Join a flat suction hood to a round pipe end, so that a crew can take the hood off with hand tools. Heights are above the hood's top face. The hood is 60 mm deep front to back, of 3 mm sheet, 54 mm deep inside. Whatever enters the mouth should get through.

The pipe end comes straight down: 80 mm outside, 70 mm bore, ending at 45.7 mm. It presses a soft ring, 80 × 70 mm and 4 mm thick, down to 2.7 mm. A band clamp, 22 mm wide, for 80 to 85 mm, sits round the joint with its middle at 61 mm. An M6 screw through the band's window, at that height and 72 degrees round from the rear toward the right side, enters the pipe and stops the hood from turning or dropping.

The hood is pushed into sediment with 470 N, 44 mm below its top. Vacuum is up to 0.9 bar. Sludge, stones; 30 a year.

The neck has to change from an 80 mm circle to something no deeper than the 60 mm hood. A pressed transition needs a tool that 30 a year won't repay, so I turn it from stainless 316 hollow bar and mill the rest.

The socket is 80.2 mm in bore and 33 mm deep, which puts its floor at 43 mm, right under the squeezed ring. Outside it measures 84 mm, within the clamp's range. Four slits, 1.5 mm wide and 28 mm deep, let the band close the 1.9 mm wall on the pipe. They end at 48 mm, above the ring, so they don't leak.

Below, the bore narrows, and a slot of 68 × 54 mm is milled through, as deep as the mouth. Front and rear are cut to flats that lean out by 17 degrees from 58 mm at the foot, which keeps the neck on the hood and leaves 2 mm of wall there. A 6.6 mm hole passes the M6 screw.

CAD program (CadQuery, mm):

```python
"""Nozzle neck."""

import math
import cadquery as cq

LEAD_IN = 0.5  # chamfer at the socket's mouth
EDGE = 1  # height of the seam's upright edge
CLEAR = {6: 6.6, 8: 9, 10: 11}
TUBE_D = 80
NOZZLE_T = 3
NOZZLE_DEPTH = 60
NOZZLE_H = 44
NOZZLE_GAP = 6  # height of the hood's mouth over the floor
NECK_Z = NOZZLE_GAP + NOZZLE_H
NECK_L, NECK_D, NECK_FOOT_D, NECK_CONE_L, NECK_FLATS, NECK_FLAT_ANGLE = 76, 84, 72, 44, 58, 17
NECK_BEAD_D, NECK_BEAD_L = 78, 6  # the seam round its foot
NECK_BORE, NECK_THROAT_D, NECK_SOCKET_L = 52, 70, 33
NECK_SOCKET_D, SLIT_W, SLIT_L = TUBE_D + 0.2, 1.5, 28  # four slits let the band close it on the spigot
SPIGOT_WALL, LOCK_SCREW, LOCK_ANGLE = 5, 6, 72  # a screw in the band's far window keeps the nozzle square and on
INLET_L, INLET_W = 68, NOZZLE_DEPTH - 2 * NOZZLE_T  # as deep as the mouth, so that what enters passes
CLAMP_Z = NECK_Z + NECK_L - 15


def polar(length, degrees):
    angle = math.radians(degrees)
    return cq.Vector(length * math.cos(angle), length * math.sin(angle), 0)


LOCK_WAY = polar(1, LOCK_ANGLE)


def neck_cone(z):
    """Radius and height of a point on the neck's taper."""
    return NECK_FOOT_D / 2 + (NECK_D - NECK_FOOT_D) / 2 * z / NECK_CONE_L, z


def neck_blank():
    floor = NECK_L - NECK_SOCKET_L
    return (
        cq.Workplane("XZ")
        .polyline([
            (NECK_BEAD_D / 2, 0),
            (NECK_BEAD_D / 2, EDGE),
            neck_cone(NECK_BEAD_L),
            neck_cone(NECK_CONE_L),
            (NECK_D / 2, NECK_L),
            (NECK_SOCKET_D / 2 + LEAD_IN, NECK_L),
            (NECK_SOCKET_D / 2, NECK_L - LEAD_IN),
            (NECK_SOCKET_D / 2, floor),
            (NECK_THROAT_D / 2, floor),
            (NECK_BORE / 2, 0),
        ])
        .close()
        .revolve(360, (0, 0, 0), (0, 1, 0))
    )


def neck_flats():
    """The space between the neck's front and rear flats."""
    foot = NECK_FLATS / 2
    top = foot + NECK_L * math.tan(math.radians(NECK_FLAT_ANGLE))
    return (
        cq.Workplane("XZ")
        .polyline([(-foot, 0), (foot, 0), (top, NECK_L), (-top, NECK_L)])
        .close()
        .extrude(NECK_D, both=True)
    )


neck_lock = cq.Plane(
    origin=LOCK_WAY * (NECK_D / 2) + cq.Vector(0, 0, CLAMP_Z - NECK_Z),
    xDir=(0, 0, 1),
    normal=LOCK_WAY,
)


def make_nozzle_neck():
    """Goes from the round socket to the nozzle's depth."""
    inlet = cq.Workplane("XY").slot2D(INLET_L, INLET_W, 90).extrude(NECK_L)
    slits = (
        cq.Workplane("XY", origin=(0, 0, NECK_L))
        .rect(2 * NECK_D, SLIT_W)
        .extrude(-SLIT_L)
    )
    screw = cq.Workplane(neck_lock).circle(CLEAR[LOCK_SCREW] / 2).extrude(-SPIGOT_WALL)
    return (
        neck_blank()
        .cut(inlet)
        .intersect(neck_flats())
        .cut(slits)
        .cut(slits.rotate((0, 0, 0), (0, 0, 1), 90))
        .cut(screw)
    )


result = make_nozzle_neck()
```
